Design the floor of a ventilated transformer case, through which all cooling air enters. It carries only an earth bar with its cables. Dimensions are in mm from the middle of its underside, z up.

- It fits between case sides 656 apart and corner posts 474 apart.
- 1/4-20 screws come through the posts from front and rear at x ±310, z 17. Their seats are 473 apart.
- Front and rear panels end at z 39, with inner faces at y ±239.
- Air arrives underneath through two gaps of 584 × 56; the tray must not be the narrower place.
- No opening may pass a 12.5 mm ball.
- Floor anchors lie below x ±302, y ±209. A socket must reach them from above; 3/4 in knockout plugs (27.8 mm hole) then close the way.
- Earth bar, 25 wide: M10 bolts at y −205, x −190, −130, −70 and −10.
- Output: 3,000 a year, for indoor use.

Air and fingers set the slots. The two gaps below give 2 × 584 × 56 = 0.065 m². The tray has 351 slots of 34 × 7 mm, 228 mm² each, so 0.080 m² is open and the tray isn't the bottleneck. At 7 mm wide they stop the 12.5 mm ball.

It is 2 mm DC01, punched on a turret, folded and powder coated. The slots lie in threes, punched three at a stroke, so the field takes 117 strokes. Toward front and rear they end 177 mm from the middle, which leaves plain sheet under the earth bar. Powder there would insulate the bar from the case, so the upper face is masked before coating, from x −213 to 13 and y −220 to −190. The bar covers 25 mm of that width, from x −210 to 10; the margin lets it bear flat on bare steel even if the mask sits 2 mm off. Joint compound, spread over the whole strip when the bar is bolted down, keeps the steel from rusting.

The front and rear lips are 42 mm high. They rise 3 mm behind the panels' lower edges and leave only 2.5 mm between. Their 5.5 mm pilots have collars 1.5 mm high, for 2.75 turns of thread.

The tray measures 655 × 473 mm, 0.5 mm clear on every side. Rims 16 mm high stiffen the left and right edges, and 3 mm corner holes relieve the folds. Four 27.8 mm holes let the socket through.

CAD program (FreeCAD, mm):

```python
"""Bottom tray. The air inlet; the underside is z = 0."""

import math

import FreeCAD as App
import Part
from FreeCAD import Vector

WIDTH = 660
DEPTH = 478
SIDE_T = 2
RELIEF_D = 3  # at the ends of the tray's rims
ANCHOR_X = 302
ANCHOR_Y = 209
ACCESS_HOLE = 27.8
SCREW_X = 310
SCREW_PILOT = 5.5
COLLAR_D, COLLAR_H = SCREW_PILOT + SIDE_T, 1.5  # drawn inward round each pilot hole, for 2.75 turns of thread
TRAY_Z, TRAY_LIP, TRAY_SCREW_Z = 56, 42, 73
TRAY_GAP = 0.5
TRAY_W, TRAY_D, TRAY_RIM, TRAY_RIM_L = WIDTH - 2 * (SIDE_T + TRAY_GAP), DEPTH - 2 * (SIDE_T + TRAY_GAP), 16, 456
SLOT_L, SLOT_W, SLOT_PITCH, SLOT_CELL, SLOT_CELLS = 34, 7, 13, 40, (13, 9)
LIMB_PITCH = 180
BLOCK_X = 50
BOND_X = LIMB_PITCH - BLOCK_X  # the earth strap's bolt lies this far left of the middle
EARTH_Y, EARTH_PITCH = -205, 60
EARTH_X = [-BOND_X + k * EARTH_PITCH for k in range(-1, 3)]  # the bolts of a lug, the strap, the jumper and a lug
# The upper face is masked from powder under the earth bar: x -213 to 13, y -220 to -190
CLEAR = {6: 6.6, 10: 11}
BOTH = (-1, 1)
UP = Vector(0, 0, 1)


def bent(width, height, length, thickness):
    """A sheet bent up at both ends of its width, centred along y; width and height are overall."""
    x, z = width / 2 - 2 * thickness, 2 * thickness  # the centre of the bend
    edges = []
    for radius in (thickness, 2 * thickness):
        d = radius * math.sqrt(0.5)
        edges.append(Part.LineSegment(Vector(-x, 0, z - radius), Vector(x, 0, z - radius)))
        for s in BOTH:
            end = Vector(s * (x + radius), 0, z)
            edges.append(Part.Arc(Vector(s * x, 0, z - radius), Vector(s * (x + d), 0, z - d), end))
            edges.append(Part.LineSegment(end, Vector(end.x, 0, height)))
    for s in BOTH:
        edges.append(Part.LineSegment(Vector(s * (x + thickness), 0, height), Vector(s * (x + 2 * thickness), 0, height)))
    section = Part.Face(Part.Wire(Part.sortEdges([e.toShape() for e in edges])[0]))
    return section.translated(Vector(0, -length / 2, 0)).extrude(Vector(0, length, 0))


def air_slots():
    """x, y and angle of each slot of the tray: threes that lie along and across in turn."""
    columns, rows = SLOT_CELLS
    for i in range(columns):
        for j in range(rows):
            x, y = (i - (columns - 1) / 2) * SLOT_CELL, (j - (rows - 1) / 2) * SLOT_CELL
            for step in (-SLOT_PITCH, 0, SLOT_PITCH):
                yield (x + step, y, 90) if (i + j) % 2 else (x, y + step, 0)


t = SIDE_T
a, r = (SLOT_L - SLOT_W) / 2, SLOT_W / 2
slot = Part.Face(Part.Wire([
    Part.LineSegment(Vector(-a, -r, 0), Vector(a, -r, 0)).toShape(),
    Part.Arc(Vector(a, -r, 0), Vector(a + r, 0, 0), Vector(a, r, 0)).toShape(),
    Part.LineSegment(Vector(a, r, 0), Vector(-a, r, 0)).toShape(),
    Part.Arc(Vector(-a, r, 0), Vector(-a - r, 0, 0), Vector(-a, -r, 0)).toShape(),
])).extrude(Vector(0, 0, t))

lips = bent(TRAY_D, TRAY_LIP, TRAY_W - 4 * t, t).rotated(Vector(0, 0, 0), UP, 90)
rims = bent(TRAY_W, TRAY_RIM, TRAY_RIM_L, t)
collars, holes = [], []
for s in BOTH:
    for k in BOTH:
        inward = Vector(0, -k, 0)
        screw = Vector(s * SCREW_X, k * TRAY_D / 2, TRAY_SCREW_Z - TRAY_Z)
        collars.append(Part.makeCylinder(COLLAR_D / 2, COLLAR_H, screw + inward * t, inward))
        holes.append(Part.makeCylinder(SCREW_PILOT / 2, 2 * t, screw, inward))
        holes.append(Part.makeCylinder(ACCESS_HOLE / 2, 2 * t, Vector(s * ANCHOR_X, k * ANCHOR_Y, 0)))
for u in EARTH_X:
    holes.append(Part.makeCylinder(CLEAR[10] / 2, 2 * t, Vector(u, EARTH_Y, 0)))
for k in BOTH:
    relief = Part.makeCylinder(RELIEF_D / 2, 2 * t, Vector(TRAY_W / 2 - 2 * t, k * (TRAY_RIM_L + RELIEF_D) / 2, 0))
    holes += [relief, relief.rotated(Vector(0, 0, 0), UP, 180)]
slots = [slot.rotated(Vector(0, 0, 0), UP, angle).translated(Vector(u, v, 0)) for u, v, angle in air_slots()]

tray = lips.multiFuse([rims] + collars).removeSplitter()
tray = tray.cut(holes).cut(slots)

result = tray
Part.show(result)
```
